The cutter motor of our mower rises and falls 30 mm in a round plastic cup, which passes through a sleeve in the chassis floor. I need a part at the top of the sleeve that does two jobs: it keeps the cup central, and it holds down the rubber wiper that seals the gap.

Take the sleeve's rim as zero. The bore there is 69 mm and the outside 74 mm. The wiper's flange, 1.6 mm thick, lies on a ledge 2.5 mm below the rim and wants a squeeze of about 0.3 mm. The cup, of glass-filled PP, is slightly conical: where it passes the rim it measures from 59.7 to 60.4 mm, depending on height. Three bosses with 2.2 mm pilots stand level with the rim at 39 mm radius, 120° apart. At its lowest, the cup's own bosses come down to 5.5 mm above the rim, and neither this part nor its screw heads may reach them.

The cup's 9 N hangs off-centre and pushes sideways with about 20 N. This side of the wiper is dry and ungreased. Plan on 30,000 a year.

A dry sliding guide against glass-filled PP calls for acetal. The ring is injection moulded, parted at the face that lies on the rim.

- **Bore:** 60.7 mm leaves between about 0.15 and 0.5 mm of play on the radius over the cup's travel. The cup can't jam when it is lowest and its widest part is in the ring. A 0.8 mm chamfer leads it in.
- **Spigot:** 68.9 mm in the 69 mm bore, so the sleeve centres the ring and the screws don't have to.
- **Wiper:** the spigot reaches 1.2 mm below the rim. That leaves 1.3 mm for the 1.6 mm flange, the squeeze asked for. The ring's flange stops on the rim, so tightening can't crush the rubber.
- **Height:** the flange is 2.5 mm thick. With 2.4 mm screw heads it stands 4.9 mm high, under the 5.5 mm allowed.

Three ears carry the screws.

CAD program (FreeCAD, mm):

```python
"""Guide ring. Centred in the sleeve's rim, it clamps the wiper and guides the cup just over the lip. The rim lies at z = 98 here."""

import math
import FreeCAD as App
import Part
from FreeCAD import Vector

WALL = 2.5
SMALL_CLEAR_D = 3.3
SLEEVE_D, SLEEVE_TOP, WIPER_Z, RING_SCREW_R = 69, 98, 95.5, 39
WIPER_T = 1.6
WIPER_SQUEEZE = 0.3
RING_BORE = 60.7


def on_circle(radius, degrees, at=(0, 0)):
    return at[0] + radius * math.cos(math.radians(degrees)), at[1] + radius * math.sin(math.radians(degrees))


def rod(x, y, d, first, last):
    """An upright round of diameter d from the height first to last."""
    return Part.makeCylinder(d / 2, last - first, Vector(x, y, first))


def half_section(*points):
    """A half section (radius, z) to revolve about Z."""
    corners = [Vector(r, 0, z) for r, z in points]
    return Part.Face(Part.makePolygon(corners + corners[:1]))


def holes(places, d, first, last):
    return [rod(x, y, d, first, last) for x, y in places]


def around(radius, angles, at=(0, 0)):
    return [on_circle(radius, angle, at) for angle in angles]


def ring_screws():
    return around(RING_SCREW_R, range(0, 360, 120))


r, bore, top, foot = SLEEVE_D / 2, RING_BORE / 2, SLEEVE_TOP + WALL, WIPER_Z + WIPER_T - WIPER_SQUEEZE
ring = half_section((bore, foot), (r - 0.4, foot), (r - 0.06, foot + 0.4), (r - 0.06, SLEEVE_TOP), (r + WALL, SLEEVE_TOP), (r + WALL, top), (bore + 0.8, top), (bore, top - 0.8)).revolve(Vector(0, 0, 0), Vector(0, 0, 1), 360)
lugs = [rod(x, y, 8, SLEEVE_TOP, top) for x, y in ring_screws()]
ring = ring.multiFuse(lugs).removeSplitter()
ring = ring.cut(holes(ring_screws(), SMALL_CLEAR_D, SLEEVE_TOP, top))

result = ring
Part.show(result)
```
